- Rear half of a planet carrier, turning between gears and motor. It should keep grease in.
- Datum: rear face of the output bearing's inner race (70 to 75 mm diameter), z = 0, positive to the rear. This part clamps that face.
- Front half: three pockets from 90°, 3.2 mm deep from z = −0.2, between 23.3 and 32 mm radius; their sides keep 23.55 mm from each planet axis, their corners are R2, and their mouths are chamfered 0.5 mm. An M3 screw comes through each at 27 mm radius, reaching z = 17.5.
- Three planets, 44.1 mm across, at 27 mm radius from 30°, z = 1.6 to 14.6. Their 5 mm pins end at z = 18.8; the bearings' inner rings are 8.5 mm across.
- Fixed shroud: 92.6 mm bore, z = 15.2 to 19.
- Sun hub: 35 mm across, from z = 16, turning nine times as fast. Motor face at z = 21, up to 80 °C.
- Load: about 100 N on each pin's rear end.
- Six a year.

The warm motor face, 1 mm away, decides on ASA. The part prints plate down with stock, and the pin holes and pegs are milled in one set-up.

Three posts stand between the planets. They are hollowed to 22.85 mm round each planet axis, 0.8 mm clear of the teeth, and reach 37 mm radius so that their ends land on the bearing's race. The pins' load tries to tip each post, so each ends in a broad peg, 3 mm high with an R0.5 root, that fills its pocket with 0.08 mm of play.

The screws' inserts are set from the rear, so tightening squeezes the post instead of pulling the insert out.

The plate is 4.8 mm thick. It runs 1 mm from the shroud and 1 mm from the hub, as a gap seal for the grease. Blind holes shut the pins in, and 8 mm bosses, 0.4 mm high, keep the planets off the plate.

The part in CadQuery (millimetres):

```python
"""Carrier. Rear half of the carrier; the ends of its posts clamp the inner race, and its plate shuts the gears off from the motor.
Built from the brief's datum, z = 0; X_... are stations counted from 11 mm (X_RACE) ahead of it."""

import math

import cadquery as cq

LEAD_IN = 0.5  # chamfer of seats and spigots
SEAM = 0.3  # edge break of the pin holes
SNUG = 0.03
CLOSE = 0.08
M3_CLEAR = 3.4
M3_INSERT_D = 4
MAIN_BEARING = (70, 86, 8, 75)  # RAU7008 crossed rollers, 370 N m static: it alone carries the output's tilting moment
PLANET_BEARING = (5, 16, 5, 8.5)  # 625
LIP_T = 3
X_RACE = LIP_T + MAIN_BEARING[2]
MODULE = 1.5
SHIFT = 0.25
SUN_TEETH, PLANET_TEETH, PLANETS = 8, 28, 3
ADDENDUM = 0.95 * MODULE
PLANET_TIP_R = MODULE * (PLANET_TEETH / 2 - SHIFT) + ADDENDUM
ORBIT_R = MODULE * (SUN_TEETH + PLANET_TEETH) / 2
X_PLANET, PLANET_W, END_PLAY = 12.6, 13, 0.2
SHROUD_D, GAP_SEAL = 92.6, 1  # the carrier's plate runs this close to the ring's shroud and the sun hub: grease stays in, grit out
SHOULDER_D = 74
POST_PHASE = 90
PIN_PHASE = POST_PHASE - 180 / PLANETS
PIN_D, PIN_LEN, X_PIN = PLANET_BEARING[0], 24, 5.8
BOSS_D, BOSS_H = 8, 0.4  # bosses bear on the planets' inner races
PEG_R, PEG_INSET, PEG_CORNER, PEG_ROOT = 32, 0.7, 2, 0.5  # broad pegs with a round root keep the posts upright on the inner race
PEG_H = 3
POST_GAP, POST_INNER_R = 0.8, 22.6
X_PLATE, PLATE_T = X_PLANET + PLANET_W + END_PLAY + BOSS_H, 4.8  # the carrier's rear plate
X_PIN_FLOOR = X_PIN + PIN_LEN + 0.4  # the pins are shut in between two blind holes
X_CARRIER_INSERT = 23.4  # set from the far side, so that the screws put the plastic in compression
HUB_D = 35


def underside(z):
    """A face that looks to the front; angles on it count the other way."""
    return cq.Plane(origin=(0, 0, z), xDir=(1, 0, 0), normal=(0, 0, -1))


def peg_outlines(play=0.0):
    """The pockets in the front half, which follow the posts' outline; play is added on diameter, and is negative for the pegs."""
    inset = PEG_INSET - play / 2
    return (
        cq.Sketch()
        .circle(PEG_R + play / 2)
        .circle(POST_INNER_R + inset, mode="s")
        .parray(ORBIT_R, PIN_PHASE, 360, PLANETS)
        .circle(PLANET_TIP_R + POST_GAP + inset, mode="s")
        .reset()
        .vertices()
        .fillet(PEG_CORNER + play / 2)
        .reset()
    )


plate = X_PLATE - X_RACE
back, rim, bore = plate + PLATE_T, SHROUD_D / 2 - GAP_SEAL, HUB_D / 2 + GAP_SEAL

post_outlines = (
    cq.Sketch()
    .circle(SHOULDER_D / 2)
    .circle(POST_INNER_R, mode="s")
    .parray(ORBIT_R, PIN_PHASE, 360, PLANETS)
    .circle(PLANET_TIP_R + POST_GAP, mode="s")
    .reset()
)
posts = (
    cq.Workplane("XY")
    .placeSketch(post_outlines)
    .extrude(plate)
    .edges("|Z")
    .filter(lambda e: math.hypot(e.Center().x, e.Center().y) > ORBIT_R)
    .fillet(1.5)
)
rear_plate = (
    cq.Workplane("XZ")
    .polyline([
        (bore, plate),
        (rim, plate),
        (rim, back - LEAD_IN),
        (rim - LEAD_IN, back),
        (bore + LEAD_IN, back),
        (bore, back - LEAD_IN),
    ])
    .close()
    .revolve(360, (0, 0, 0), (0, 1, 0))
)
pegs = cq.Workplane("XY").placeSketch(peg_outlines(-CLOSE)).extrude(-PEG_H)
carrier = posts.union(rear_plate).union(pegs)

# the pegs' roots are the inner outlines of the posts' end faces
post_ends = carrier.faces("|Z").filter(lambda f: abs(f.Center().z) < 1e-3)
roots = [e for f in post_ends.vals() for w in f.innerWires() for e in w.Edges()]
carrier = carrier.newObject(roots).fillet(PEG_ROOT)
carrier = carrier.faces("<Z").edges().chamfer(LEAD_IN)

carrier = (
    carrier.copyWorkplane(cq.Workplane("XY", origin=(0, 0, back)))
    .polarArray(ORBIT_R, POST_PHASE, 360, PLANETS)
    .cboreHole(M3_CLEAR, M3_INSERT_D, X_PLATE + PLATE_T - X_CARRIER_INSERT)
)
carrier = (
    carrier.copyWorkplane(cq.Workplane(underside(plate - BOSS_H)))
    .polarArray(ORBIT_R, -PIN_PHASE, 360, PLANETS)
    .circle(BOSS_D / 2)
    .extrude(-BOSS_H)
    .polarArray(ORBIT_R, -PIN_PHASE, 360, PLANETS)
    .cskHole(PIN_D + SNUG, PIN_D + 2 * SEAM, 90, X_PIN_FLOOR - X_PLATE + BOSS_H)
)

result = carrier
```
